This housing, 20,000 a year, belongs to a pneumatic valve actuator: two opposed pistons slide in its 52 mm bore at up to 8 bar, -20 to 80 °C, and turn an upright shaft. From the middle of the underside (x along the bore, z up), the bore axis is at z 40, with shaft seats of 25 mm below and 14.5 mm above it, 20 mm thrust rings at z 66.5 and 79.3, a cam sweeping 33.9 mm across at z 55.5 to 62.3, and end covers at x ±54 on M5 at 40 x 67 mm. An ISO 5211 F04 valve bolts underneath, accessories on top at z 80 (M5, 80 x 30 mm), M6 stop screws behind at x ±9.5, z 59.75 (1.9 kN outward), and a port plate in front (M5, x ±26, z 70.5), feeding the middle at x -12, z 59.5 and both ends at x 12, z 63.

Everything along the bore has one section, so I extrude it in 6063-T6, saw it to 108 mm, machine it and anodise it. The metal is dense, which suits a pressure wall.

The section is 53 x 80 mm, which leaves 4 mm outside the cover bolts' threads. Round the bore it swells to a radius of 30, for a 4 mm wall: 0.8 x 26 / 4 = 5.2 MPa at 8 bar. The air way to both ends is a 3 mm passage in the extrusion itself, which saves a deep drilling. The right-hand port hole stops in it, and the left-hand one passes 1.5 mm beneath it into the bore.

The bore has 20 degree lead-ins for the piston seals. A 35 mm relief in its roof lets the cam turn all round. A shallow nest in the top centres the upper thrust ring. Each stop screw has a spot face and a 90 degree cone for an O-ring, with about 6.8 mm of thread behind it on the screw's axis.

The part in build123d (millimetres):

```python
"""Body."""

from math import radians, tan
from build123d import *

M5, M6 = (5, 0.8), (6, 1.0)
mouth = 0.2                               # countersink at a thread's mouth, a side
drill_angle = 140
body_l, body_w, body_h, body_r = 108, 53, 80, 1.5
axis_z = body_h / 2
swell_r, swell_blend = 30, 2
bore_d, bore_lead, bore_lead_angle = 52, 2.2, 20          # cylinder bore and the lead-in for the piston's O-ring
duct_y, duct_z, duct_d = -20.5, 64, 3     # lengthwise passage from port 4 to both caps
top_holes = (80, 30)                      # VDI/VDE 3845 size AA 1
flange_pcd, spigot_d, spigot_h = 42, 30, 3    # ISO 5211 F04 on the underside
mount_thread, mount_drill = 10, 11.5      # top and flange holes: 8 of full thread and the tap's lead
bolt_thread, bolt_drill = 11.2, 12.4      # holes for cap bolts and plate screws: 9.6 of full thread and the tap's lead
upper_seat_d, lower_seat_d = 14.5, 25     # shaft seats
upper_lead, lower_lead, seat_lead_angle = 1.2, 1.4, 30    # their lead-ins
ceiling_d, ceiling_z = 23.5, 66.5         # face for the inner thrust bearing
recess_d, recess_h = 22, 0.3              # spot face round the outer thrust bearing
nest_d, nest_h = 20.3, 0.4                # a nest centres each thrust bearing, one in the body and one in the cam
stop_pitch, stop_z = 19, 59.75            # stop screws in the rear wall
stop_face_d, stop_face_h = 13, 0.8        # their spot faces
stop_cone_d = 10                          # a 90 degree seat, 93 % full, down which the washer wedges the O-ring into the thread
stop_cone_h = (stop_cone_d - M6[0]) / 2
stop_depth = 16                           # through the wall
relief_d, relief_z, relief_h = 35, 57.5, 6    # room for the cam to turn all round, so that the racks can be wound in
port_pitch = 24
air_d = 3
throats = [(-port_pitch / 2, 59.5), (port_pitch / 2, 63)]     # x, z: port 2 passes under the passage, port 4 meets it
air_depths = (15, 7.5)                    # in the body, in line with the throats: through the wall, and into the passage
gland_d, gland_h = 7.9, 1.2               # they grip the plate's O-rings, and lie in the body to leave the ports their depth
plate_screw_pitch, plate_screw_z = 52, 70.5
cap_bolts = (40, 67)
UP = (Align.CENTER, Align.CENTER, Align.MIN)
DOWN = (Align.CENTER, Align.CENTER, Align.MAX)


def slope(angle):
    return tan(radians(angle))


def profile(points, plane=Plane.XZ):
    """A closed outline on a plane; a third number rounds that corner."""
    with BuildSketch(plane) as sketch:
        Polygon(*[p[:2] for p in points], align=None)
        for u, v, radius in (p for p in points if len(p) == 3):
            fillet(sketch.vertices().sort_by_distance((u, v, 0))[0], radius)
    return sketch.sketch


def drilled(d, depth):
    """The room of a drilled hole below z = 0, with the drill's point."""
    with BuildPart() as hole:
        revolve(profile([(0, 0), (d / 2, 0), (d / 2, -depth), (0, -depth - d / 2 / slope(drill_angle / 2))]), Axis.Z)
    return hole.part


def tap_drill(thread):
    return round(thread[0] - thread[1], 1)


def tapped(thread, length, depth=None, flat=False, sink=mouth):
    """The room of a tapped hole below z = 0: countersink, thread and, if it is blind, the rest of the drilled hole."""
    r, core = thread[0] / 2, tap_drill(thread) / 2
    point = 0 if flat else core / slope(drill_angle / 2)
    end = [(core, -length), (core, -depth), (0, -depth - point)] if depth else [(0, -length)]
    with BuildPart() as hole:
        revolve(profile([(0, 0), (r + sink, 0), (r, -sink), (r, -length), *end]), Axis.Z)
    return hole.part


def body_outline():
    """The outside of the extrusion, about the bore."""
    with BuildSketch() as outline:
        RectangleRounded(body_w, body_h, body_r)
        Circle(swell_r)
        fillet([v for v in outline.vertices() if abs(abs(v.X) - body_w / 2) < 1e-6 and abs(v.Y) < swell_r], swell_blend)
    return outline.sketch


front = Plane((0, -body_w / 2, 0), x_dir=(1, 0, 0), z_dir=(0, -1, 0))
rear = Plane((0, body_w / 2 - stop_face_h, stop_z), x_dir=(1, 0, 0), z_dir=(0, 1, 0))
half, lead = body_l / 2, slope(seat_lead_angle)
with BuildPart() as body:
    # extrusion with the air passage
    with BuildSketch(Plane.YZ):
        with Locations((0, axis_z)):
            add(body_outline())
        with Locations((duct_y, duct_z)):
            Circle(duct_d / 2, mode=Mode.SUBTRACT)
    extrude(amount=half, both=True)
    # cylinder bore
    r, flare = bore_d / 2, bore_d / 2 + bore_lead * slope(bore_lead_angle)
    revolve(profile([(-half, 0), (-half, flare), (bore_lead - half, r), (half - bore_lead, r), (half, flare), (half, 0)], Plane.XY.offset(axis_z)),
            Axis((0, 0, axis_z), (1, 0, 0)), mode=Mode.SUBTRACT)
    # centring recess, shaft seats and thrust faces
    low, up = lower_seat_d / 2, upper_seat_d / 2
    revolve(profile([(0, 0), (spigot_d / 2, 0), (spigot_d / 2, spigot_h), (low + lower_lead * lead, spigot_h), (low, spigot_h + lower_lead), (low, axis_z),
                     (ceiling_d / 2, axis_z), (ceiling_d / 2, ceiling_z), (up + upper_lead * lead, ceiling_z), (up, ceiling_z + upper_lead),
                     (up, body_h), (0, body_h)]), Axis.Z, mode=Mode.SUBTRACT)
    with Locations((0, 0, body_h)):
        Cylinder(recess_d / 2, recess_h, align=DOWN, mode=Mode.SUBTRACT)
        Cylinder(nest_d / 2, recess_h + nest_h, align=DOWN, mode=Mode.SUBTRACT)
    # room for the cam
    with Locations((0, 0, relief_z)):
        Cylinder(relief_d / 2, relief_h, align=UP, mode=Mode.SUBTRACT)
    # accessory holes and valve flange
    with Locations((0, 0, body_h)), GridLocations(*top_holes, 2, 2):
        add(tapped(M5, mount_thread, mount_drill), mode=Mode.SUBTRACT)
    with Locations(-Plane.XY), PolarLocations(flange_pcd / 2, 4, 45):
        add(tapped(M5, mount_thread, mount_drill), mode=Mode.SUBTRACT)
    # holes for the cap bolts
    for side in (1, -1):
        with Locations(Plane((side * half, 0, axis_z), x_dir=(0, 1, 0), z_dir=(side, 0, 0))), GridLocations(*cap_bolts, 2, 2):
            add(tapped(M5, bolt_thread, bolt_drill), mode=Mode.SUBTRACT)
    # front wall: plate screws and air ways
    with Locations(front), Locations((0, plate_screw_z)), GridLocations(plate_screw_pitch, 0, 2, 1):
        add(tapped(M5, bolt_thread, bolt_drill), mode=Mode.SUBTRACT)
    for throat, depth in zip(throats, air_depths):
        with Locations(front), Locations(throat):
            Cylinder(gland_d / 2, gland_h, align=DOWN, mode=Mode.SUBTRACT)
            add(drilled(air_d, depth), mode=Mode.SUBTRACT)
    # rear wall: stop screws
    with Locations(rear), GridLocations(stop_pitch, 0, 2, 1):
        Cylinder(stop_face_d / 2, swell_r - body_w / 2 + stop_face_h, align=UP, mode=Mode.SUBTRACT)
        add(tapped(M6, stop_depth, sink=stop_cone_h), mode=Mode.SUBTRACT)

result = body.part
```
